- Lower half of a knee hinge on a powered leg frame; it sits on top of the shank tube.
- Datum: the hinge axis.
- Tube: 6061-T6, 35 mm outside, 31 bore, starting 30 mm below the axis, with a 4 mm dowel through its rear wall at 44 mm.
- Tongue between the ears: 32 mm over its bush flanges, with a round end of 12.5 mm radius. A tooth on it, 14 mm wide, reaches 16.5 mm from the axis, and its flat rear face must be stopped when the knee is straight.
- Pin: 12 mm. Its head is 24 mm across and 2.5 thick, with a flat 9.7 mm from the axis, and it must not turn in the fork.
- The knee bends up to 90 degrees.
- At 78 degrees of bend the thigh twists the joint with 99 N m about the thigh's own length.
- Make 20 a year.

Two ears, 50 mm over their outsides and 32.3 mm apart, hold the tongue with 0.3 mm of play. At 78 degrees the thigh stands nearly square to the shank, so its twist pulls one ear up and presses the other down with 99 / 0.041 = 2.4 kN. Each ear is 24 mm wide and 8.85 thick, and beside the pin hole that makes 23 MPa. The floor clears the tongue's round end by 0.5 mm. A pocket 4 mm deeper lets the tooth swing and ends under the axis, where it stops the knee. Outside the ears the 56 mm blank leaves a shoulder 10 mm below the axis; the flat on the pin's head lies 0.3 mm above it and can't turn. The piece is turned from 6061-T6, with a 30.8 mm spigot bored 25, then slotted and rounded on the mill. The pin holes are reamed after welding.

The part in FreeCAD (millimetres):

```python
"""Knee fork."""

import math
import FreeCAD as App
import Part
from FreeCAD import Vector

SIDES = LEFT, RIGHT = (-1, 1)
TUBE_D, SHANK_WALL = 35, 2  # the shank is bent less than the thigh
SHANK_FROM = 30
DOWEL_D = 4
DOWEL_AT = 14
SHANK_SPIGOT_D = TUBE_D - 2 * SHANK_WALL - 0.2
SPIGOT_L = 20
SHANK_SPIGOT_BORE = 25
NECK_D = 25
EAR_R = 12
TONGUE_T = 30
KNEE_W = 50
FORK_BLANK = 56
FORK_FLOOR, FORK_WAIST, FORK_BASE_W = NECK_D / 2 + 0.5, 17, 36
TOOTH_W = 14
TOOTH_SLOT_CORNER = 3.5
PIN_D = 12
KNEE_BUSH_FLANGE = 1
KNEE_GAP = TONGUE_T + 2 * KNEE_BUSH_FLANGE + 0.3
FORK_SHOULDER = 10


def half_section(points):
    """A face through (radius, z) points, to revolve about z."""
    return Part.Face(Part.makePolygon([Vector(r, 0, z) for r, z in [*points, points[0]]]))


def drilled(at, d, depth):
    """What a drill, going up from at, takes out."""
    r = d / 2
    outline = [(0, 0), (r, 0), (r, depth), (0, depth + r / math.tan(math.radians(59)))]
    return half_section(outline).revolve(Vector(0, 0, 0), Vector(0, 0, 1), 360).translated(at)


FORK_END = -SHANK_FROM - SPIGOT_L
FORK_TOP = EAR_R + 1  # clear of the ears
FORK_SECTION = [(FORK_BLANK / 2, FORK_TOP), (FORK_BLANK / 2, -FORK_WAIST - 1), (TUBE_D / 2, 3 - SHANK_FROM), (TUBE_D / 2, -SHANK_FROM), (SHANK_SPIGOT_D / 2, -SHANK_FROM),
                (SHANK_SPIGOT_D / 2, 1 + FORK_END), (SHANK_SPIGOT_D / 2 - 1, FORK_END)]
FORK_DOWEL = -SHANK_FROM - DOWEL_AT
TOOTH_SLOT_W = TOOTH_W + 2 * TOOTH_SLOT_CORNER

# side profile: round ears on a wider base
ear = Part.Arc(Vector(EAR_R, -FORK_BLANK, 0), Vector(0, -FORK_BLANK, EAR_R), Vector(-EAR_R, -FORK_BLANK, 0)).toShape()
sides = Part.makePolygon([Vector(x, -FORK_BLANK, z) for x, z in [
    (-EAR_R, 0), (-EAR_R, -FORK_WAIST),
    (-FORK_BASE_W / 2, -FORK_WAIST), (-FORK_BASE_W / 2, FORK_END),
    (FORK_BASE_W / 2, FORK_END), (FORK_BASE_W / 2, -FORK_WAIST),
    (EAR_R, -FORK_WAIST), (EAR_R, 0),
]])
fork = Part.Face(Part.Wire([ear, *sides.Edges])).extrude(Vector(0, 2 * FORK_BLANK, 0))

turned = half_section([(0, FORK_TOP), *FORK_SECTION, (0, FORK_END)])
fork = fork.common(turned.revolve(Vector(0, 0, 0), Vector(0, 0, 1), 360))

# knee pin
fork = fork.cut(Part.makeCylinder(PIN_D / 2, 2 * FORK_BLANK, Vector(0, -FORK_BLANK, 0), Vector(0, 1, 0)))

# gap between the ears
fork = fork.cut(Part.makeBox(FORK_BLANK, KNEE_GAP, FORK_BLANK, Vector(-FORK_BLANK / 2, -KNEE_GAP / 2, -FORK_FLOOR)))

# shoulders outside the ears
for s in SIDES:
    corner = Vector(-FORK_BLANK / 2, s * (KNEE_W / 2 + 5) - 5, -FORK_SHOULDER)
    fork = fork.cut(Part.makeBox(FORK_BLANK, 10, FORK_BLANK, corner))

# tooth slot
slot = Part.makeBox(FORK_BLANK, TOOTH_SLOT_W, FORK_WAIST - FORK_FLOOR, Vector(-FORK_BLANK, -TOOTH_SLOT_W / 2, -FORK_WAIST))
slot = slot.makeFillet(TOOTH_SLOT_CORNER, [e for e in slot.Edges if e.BoundBox.ZLength > 1])
fork = fork.cut(slot)

fork = fork.cut(drilled(Vector(0, 0, FORK_END), SHANK_SPIGOT_BORE, SPIGOT_L + 2))

# dowel hole, from the tube's rear side
fork = fork.cut(Part.makeCylinder(DOWEL_D / 2, TUBE_D / 2, Vector(TUBE_D / 2, 0, FORK_DOWEL), Vector(-1, 0, 0)))

result = fork.removeSplitter()
Part.show(result)
```
